A scrubber's squeegee hangs on two pairs of arms that swing up and down. This pin is the hinge at each end of each pair.

Datum: the middle of the hinge, measured along its axis.
- Arms: 6 mm thick, centred at ±32.3 mm, with plain bushes of 12 mm bore. Their outer faces are 70.6 mm apart.
- Plates between them: centred at ±25 mm and, on the most loaded hinge, also at ±18.6 mm, with 12.2 mm holes.
- Coil springs begin 83 mm from the middle on both sides.
- Load: 4.1 kN across the pin when the squeegee's lower steel edge catches and the drive pushes at full force. Half goes to each side.
- Swing: 24°, many times a shift.
- Constantly wet with dirty alkaline water.
- Dealers must remove it with hand tools.
- 2,000 a year.

Rust would seize this hinge before load broke it, so the pin is turned from stainless 304 bar.

The bushes set 12 mm, and the shank is 11.96 so that it slides in. In the worst case 2.05 kN passes from an inner plate to an arm 13.7 mm further out. That is 28.1 N m on 168 mm³, or 167 MPa, against a yield of about 205.

One end has a head 18 mm across and 3 mm thick. The other has a 9 mm groove, 1.15 mm wide, for a standard snap-on clip. A bolt and nut could be overtightened and clamp the arms; a clip cannot, and it comes off with a screwdriver. The groove lies outside the arms, where the pin carries no bending.

From head to groove the pin measures 71.0 mm, which leaves the stack 0.4 mm of play. A 0.8 mm chamfer leads the end through the bushes.

At the front hinge of the upper arms a spring lies in line with the pin. Drawing the pin out takes 76 mm, and its head has only 45 mm before it meets the spring, so the dealer first unhooks the spring on the head's side.

CAD program (OpenSCAD, mm):

```openscad
// Arm pin. The origin is under its head, 35.5 mm from the middle of the hinge, and the shank runs down z.

$fn = 96;

PLATE_T = 6;
SIDE_PLAY = 1.3;  // beside a link, with the flange of its bush in it
PIN_D = 12;
ARM_X = 22;
ARM_IN = ARM_X + PLATE_T + SIDE_PLAY;
ARM_GRIP = 2 * (ARM_IN + PLATE_T) + 0.4;

// A headed pin from under its head down, with the groove for a DIN 6799 clip.
module pin_section(diameter, grip, groove, clip) {
    r = diameter / 2 - 0.02;
    end = -grip - clip - 3.5;
    polygon([
        [0, end],
        [r - 0.8, end],
        [r, end + 0.8],
        [r, -grip - clip],
        [groove / 2, -grip - clip],
        [groove / 2, -grip],
        [r, -grip],
        [r, 0],
        [r + 3, 0],
        [r + 3, 2.5],
        [r + 2.5, 3],
        [0, 3]
    ]);
}

rotate_extrude()
    pin_section(PIN_D, ARM_GRIP, 9, 1.15);
```
